This painting robot's lower arm leans 70° back and 75° forward about a level shoulder line, and carries a 66 kg second arm 1,100 mm above it. From that line and the arm's mid-plane, it meets a reducer face 145 mm to one side (pilot 168 mm, eight M12 on 132 mm), a bearing of 80 × 16 mm ending at 120 mm on the other, and at the top a 116 mm hub between 45 mm journals flanged at 94 mm; two 66 mm springs pull 2.7 kN each on a 20 mm cross pin 890 mm up and 70 mm forward. A 94 mm wide rod runs behind, stopped at 25 kN by a 100 × 50 mm bumper 932 mm up; other bumpers meet the arm 185 mm up, the closing second arm lands on two pads 975 mm up the front and 75 mm either side of the mid-plane, each on two M6 74 mm apart, valve plates fix outside at 735 mm, a 31 mm conduit climbs inside, and 300 a year are needed.

A hollow arm with springs and a conduit inside suggests a casting. I use A356, sand cast over one core, with the shoulder and elbow bores machined afterwards.

The body is a closed box with 8 mm walls. Halfway up, the second arm bends it with 66 × 9.81 × 0.53 = 343 N·m, which gives under 1 MPa. The rod's stop bends it harder: 25 kN at the bumper and as much back at the elbow, 168 mm higher, make 25,000 × 0.168 = 4,200 N·m, or about 7 MPa. A356 in T6 yields at about 165 MPa, so strength doesn't set the wall. The foot splits into two legs, one for the reducer and one for the bearing. The top is a fork 124 mm wide inside, 4 mm clear of the hub on each side, with ears 32 mm thick at the bores.

The back has a channel 100 mm wide for the rod. The 25 kN bumper sits in a pocket of that channel, on a 16 mm cross wall with a shelf behind it. A wide opening low in the back lets the springs swing through, and the front has two slots. The valve plates' threads lie in ribs on the outside, so the inner walls stay plain beside the springs.

CAD program (CadQuery, mm):

```python
"""Vertical arm."""

import math
import cadquery as cq

LOWER_L = 1100
STOCK = 3  # on the faces of a casting that are machined
SEAT_PRESS = 0.03
THREAD_PITCH = {3: 0.5, 4: 0.7, 5: 0.8, 6: 1, 8: 1.25, 10: 1.5, 12: 1.75, 16: 2, 20: 1.5, 24: 3, 32: 1.5}
TAP_DRILL = {3: 2.5, 4: 3.3, 5: 4.2, 6: 5, 8: 6.8, 10: 8.5, 12: 10.2, 16: 14, 20: 18.5, 24: 21, 32: 30.5}


def polar(r, angle, centre=(0, 0)):
    return centre[0] + r * math.cos(math.radians(angle)), centre[1] + r * math.sin(math.radians(angle))


def circle_of(count, r, start=0, centre=(0, 0)):
    return [polar(r, start + 360 * k / count, centre) for k in range(count)]


def corners(a, b, centre=(0, 0)):
    return [(centre[0] + i * a, centre[1] + j * b) for i, j in ((1, 1), (-1, 1), (-1, -1), (1, -1))]


REDUCER_Y = 145
OUTPUT_SCREWS = circle_of(8, 66, 22.5)
OUTPUT_PILOT = 168
MARK_X = 22
STRIKER_HALF = 28
STRIKER_R = 185
STRIKER_Y = -176
SPRING_Y = 58
SPRING_TOP = (-70, 890)
SPRING_BUSH_D, SPRING_BOSS_Y, SPRING_PIN_Y = 25, 70, 100
LOWER_ROWS = [(205, -140, 120, 123), (305, -157, 117.5, 118), (600, -176, 110, 103), (930, -156, 97, 103), (1160, -140, 88, 84)]  # z, front, back, half width
LOWER_WALL, CHANNEL_X, CHANNEL_HALF, FORK_HALF, EAR_Y, EAR_R = 8, 74, 50, 62, 94, 50
LEG_Y, NEAR_LEG_IN, HUB_R = (97, 120), 105, 112
EAR_FOOT, EAR_PAD_AT, PAD_SCREWS = (-200, 860), (-175, 75), [(37, 0), (-37, 0)]  # the elbow's stops as it closes
ELBOW_BUMPER_D, ELBOW_BUMPER_L, ELBOW_BUMPER_Z, CROSS_WALL_T, FORK_ROOT_Z = 100, 50, 932, 16, 990  # its stop as it opens, which the rod's nose meets
GUIDE_X, GUIDE_Y = -52, 17.5  # two ribs on that stop's wall keep the conduit in the middle, between the springs
TRUNNION_D = 45
TRUNNION_SCREWS = circle_of(4, 31, 45)
ELBOW_BUMPER_X = CHANNEL_X - ELBOW_BUMPER_L  # its face lies flush with the channel's floor, clear of the rod's flanges as the elbow closes
ARM_CLAMP_AT = (0, 390)
VALVE_PLATE_Z = 735
ARM_GATE_Y, ARM_GATE_Z = 110, 520
VALVE_SEAT_Y, VALVE_PLATE_SCREWS = 102, corners(60, 102)


def spots(way, level, points=((0, 0),)):
    """Places on the face that looks along way, each with its z pointing out of the face."""
    axis, angle = {"+Z": ((0, 0, 1), 0), "+X": ((0, 1, 0), 90), "+Y": ((1, 0, 0), -90), "-Y": ((1, 0, 0), 90)}[way]
    k = "XYZ".index(way[1])
    return [cq.Location((*p[:k], level, *p[k:]), axis, angle) for p in points]


def both_sides(y, points=((0, 0),)):
    return spots("-Y", -y, points) + spots("+Y", y, points)


def shifted(points, by):
    return [(p[0] + by[0], p[1] + by[1]) for p in points]


def prism(points, axis, start, end, r=0):
    """A polygon extruded along an axis; its coordinates are the other two, in order."""
    plane, sign = {"X": ("YZ", 1), "Y": ("XZ", -1), "Z": ("XY", 1)}[axis]
    body = cq.Workplane(plane).workplane(offset=sign * start).polyline(points).close().extrude(sign * (end - start))
    return body.edges("|" + axis).fillet(r) if r else body


def web(y0, y1, centre, r, *rest):
    """A plate whose outline runs anticlockwise from a round end through the other points."""
    def touch(p, side):
        reach, way = math.dist(p, centre), math.degrees(math.atan2(p[1] - centre[1], p[0] - centre[0]))
        return way + side * math.degrees(math.acos(r / reach))
    first, last = touch(rest[-1], 1), touch(rest[0], -1)
    arc = [polar(r, first + (last - first) % 360 * f, centre) for f in (0, 0.5, 1)]
    return (
        cq.Workplane("XZ", origin=(0, y0, 0))
        .moveTo(*arc[0])
        .threePointArc(arc[1], arc[2])
        .polyline(rest, includeCurrent=True)
        .close()
        .extrude(y0 - y1)
    )


def turned(profile, at):
    """A turned profile (r, z), at each of the places."""
    body = cq.Workplane("XZ").polyline(profile).close().revolve(360, (0, 0, 0), (0, 1, 0)).val()
    return cq.Workplane("XY").newObject([body.moved(place) for place in at])


def band(r0, r1, z0, z1):
    return [(r0, z0), (r1, z0), (r1, z1), (r0, z1)]


def boss(at, d, z0, z1):
    return turned(band(0, d / 2, z0, z1), at)


def drilled(at, d, depth, above=0):
    return turned(band(0, d / 2, -depth, above), at)


def counterbored(at, d, depth, head_d, above):
    """A clearance hole under a screw's seat, and room for its head above."""
    return turned([(0, -depth), (d / 2, -depth), (d / 2, 0), (head_d / 2, 0), (head_d / 2, above), (0, above)], at)


def seat(at, d, depth, lead=0.5):
    """A bored seat with its lead-in."""
    return turned([(0, -depth), (d / 2, -depth), (d / 2, -lead), (d / 2 + lead, 0), (0, 0)], at)


def tapped(at, m, depth):
    """A blind thread, drilled three pitches deeper."""
    r, end = TAP_DRILL[m] / 2, -depth - 3 * THREAD_PITCH[m]
    return turned([(0, end - 0.6 * r), (r, end), (r, -depth), (m / 2, -depth), (m / 2, 0), (0, 0)], at)


def zero_dot(at):
    """Each axis has two dots or notches, which meet at its zero."""
    return turned([(0, -3.2), (2, -2), (2, 3), (0, 3)], at)


def lower_section(z, front, back, half, inset):
    """The vertical arm's section: its sides are crowned for draft, and its back has a channel for the rod."""
    w = half - inset
    side = [(front + inset, w + 0.025 * front, 20 - inset), (0, w, 0), (back - inset, w - 0.025 * back, 14 - inset),
            (back - inset, CHANNEL_HALF + 6 + inset, 4), (CHANNEL_X - inset, CHANNEL_HALF + inset, 4)]
    points = side + [(x, -y, r) for x, y, r in reversed(side)]
    face = cq.Face.makeFromWires(cq.Wire.makePolygon([cq.Vector(x, y, z) for x, y, _ in points], close=True))
    for x, y, r in points:
        if r:
            corner = min(face.Vertices(), key=lambda v: math.dist(v.toTuple(), (x, y, z)))
            face = face.fillet2D(r, [corner])
    return face.outerWire()


def lower_loft(inset):
    return cq.Workplane(obj=cq.Solid.makeLoft([lower_section(*row, inset) for row in LOWER_ROWS], True))


def lower_skin():
    skin = lower_loft(0)
    x, rise = VALVE_PLATE_SCREWS[0]
    for z in (VALVE_PLATE_Z - rise, VALVE_PLATE_Z + rise):  # low ribs outside take the valve plates' threads, so the walls are plain beside the springs
        rib = (
            cq.Workplane("YZ", origin=(-x - 12, 0, z))
            .rect(2 * (VALVE_SEAT_Y + 2), 24)
            .workplane(offset=x + 12)
            .rect(2 * (VALVE_SEAT_Y + 4), 28)
            .workplane(offset=x + 12)
            .rect(2 * (VALVE_SEAT_Y + 2), 24)
            .loft(ruled=True)
        )
        skin = skin.union(rib)
    return skin


def lower_casting():
    pocket = ELBOW_BUMPER_D / 2 + 4  # the elbow's bumper lies in a pocket of the channel, on a wall that spans the arm and a shelf behind it
    shelf = ELBOW_BUMPER_Z - pocket
    room = (
        lower_loft(LOWER_WALL)
        .intersect(prism([(-200, 100), (200, 100), (200, FORK_ROOT_Z), (-100, FORK_ROOT_Z), (-200, 830)], "Y", -200, 200))
        .cut(drilled(both_sides(120, [SPRING_TOP]), 44, 120 - SPRING_BOSS_Y))
        .cut(prism(band(ELBOW_BUMPER_X - CROSS_WALL_T, ELBOW_BUMPER_X, shelf - LOWER_WALL, FORK_ROOT_Z), "Y", -120, 120))
        .cut(prism(band(ELBOW_BUMPER_X, 120, shelf - LOWER_WALL, FORK_ROOT_Z), "Y", -pocket - 12, pocket + 12))
    )
    arm = (
        lower_skin()
        .intersect(web(-200, 200, (0, LOWER_L), EAR_R, EAR_FOOT, (-200, 215), (40, 215), (150, 330), (150, 800)))
        .cut(room)
    )
    for side in (-1, 1):
        arm = arm.union(prism(band(GUIDE_X, ELBOW_BUMPER_X, side * GUIDE_Y, side * (GUIDE_Y + LOWER_WALL)), "Z", shelf - LOWER_WALL, FORK_ROOT_Z, 3))
    arm = (
        arm.cut(prism(band(-pocket, pocket, shelf, LOWER_L), "X", ELBOW_BUMPER_X, 120, 10))
        .cut(prism([(-200, 925), (-90, 925), (20, FORK_ROOT_Z - 2), (200, FORK_ROOT_Z - 2), (200, 1200), (-200, 1200)], "Y", -FORK_HALF, FORK_HALF))
        .cut(prism(band(-93, 93, 150, 350), "X", 30, 200, 20))  # the springs swing through the back
    )
    for side in (-1, 1):
        arm = arm.cut(prism(corners(16, 60, (side * SPRING_Y, 230)), "X", -200, -100, 12))
    return (
        arm.union(boss(both_sides(0, [(0, LOWER_L)]), 88, FORK_HALF + 5, EAR_Y))
        .union(web(-124, -NEAR_LEG_IN, (0, 0), HUB_R, (34, 262), (-126, 262)))
        .union(prism(corners(STRIKER_HALF, 35, (0, STRIKER_R)), "Y", STRIKER_Y, -120, 3))
        .union(turned([(0, 120), (HUB_R - 6, 120), (94, REDUCER_Y + 4 + STOCK), (0, REDUCER_Y + 4 + STOCK)], spots("-Y", 0)))
        .union(web(LEG_Y[0], LEG_Y[1] - 3, (0, 0), 56, (34, 262), (-126, 262)))
        .union(boss(spots("+Y", 0), 100, LEG_Y[0] + 2, LEG_Y[1]))
        .union(prism(corners(10, 30, (0, ARM_GATE_Z)), "Y", ARM_GATE_Y - 6, ARM_GATE_Y))  # pad of the gate
        .cut(drilled(spots("-Y", -160), 90, 60))
        .cut(drilled(spots("+Y", 130), 70, 40))
    )


EAR_SLANT = math.degrees(math.atan2(LOWER_L - EAR_FOOT[1], -EAR_FOOT[0]) + math.asin(EAR_R / math.dist(EAR_FOOT, (0, LOWER_L))))
EAR_FRAME = cq.Location((0, 0, LOWER_L), (0, 1, 0), -EAR_SLANT)
PAD_SEATS = [EAR_FRAME * cq.Location((EAR_PAD_AT[0], side * EAR_PAD_AT[1], EAR_R)) for side in (-1, 1)]
ELBOW_BUMPER_SEAT = spots("+X", ELBOW_BUMPER_X, [(0, ELBOW_BUMPER_Z)])

pads = both_sides(VALVE_SEAT_Y, shifted(VALVE_PLATE_SCREWS, (0, VALVE_PLATE_Z)))
arm = (
    lower_casting()
    .cut(drilled(spots("-Y", -REDUCER_Y - 4), 2 * HUB_R, 0, 2 * STOCK))
    .cut(seat(spots("-Y", -REDUCER_Y - 4), OUTPUT_PILOT, 4))
    .cut(drilled(spots("-Y", -REDUCER_Y, OUTPUT_SCREWS), 13.5, REDUCER_Y - NEAR_LEG_IN))
    .cut(seat(spots("+Y", LEG_Y[1]), 80 - SEAT_PRESS, 16))  # bearing 6010
    .cut(seat(both_sides(EAR_Y, [(0, LOWER_L)]), TRUNNION_D, EAR_Y - FORK_HALF))
    .cut(tapped(both_sides(EAR_Y, shifted(TRUNNION_SCREWS, (0, LOWER_L))), 6, 16))
    .cut(counterbored(both_sides(SPRING_PIN_Y, [SPRING_TOP]), SPRING_BUSH_D, 32, 34, 5))
    .cut(drilled(spots("+X", CHANNEL_X, [ARM_CLAMP_AT]), 6.6, LOWER_WALL + 1))
    .cut(tapped([pad * cq.Location((x, y, 0)) for pad in PAD_SEATS for x, y in PAD_SCREWS], 6, 11))
    .cut(drilled(ELBOW_BUMPER_SEAT, 12, CROSS_WALL_T))  # M12
    .cut(zero_dot(spots("+Z", STRIKER_R + 35, [(MARK_X, STRIKER_Y + 5)])))
    .cut(drilled(pads, 18, 0, 5))
    .cut(drilled(pads, 6, 10))  # M6
)

result = arm
```
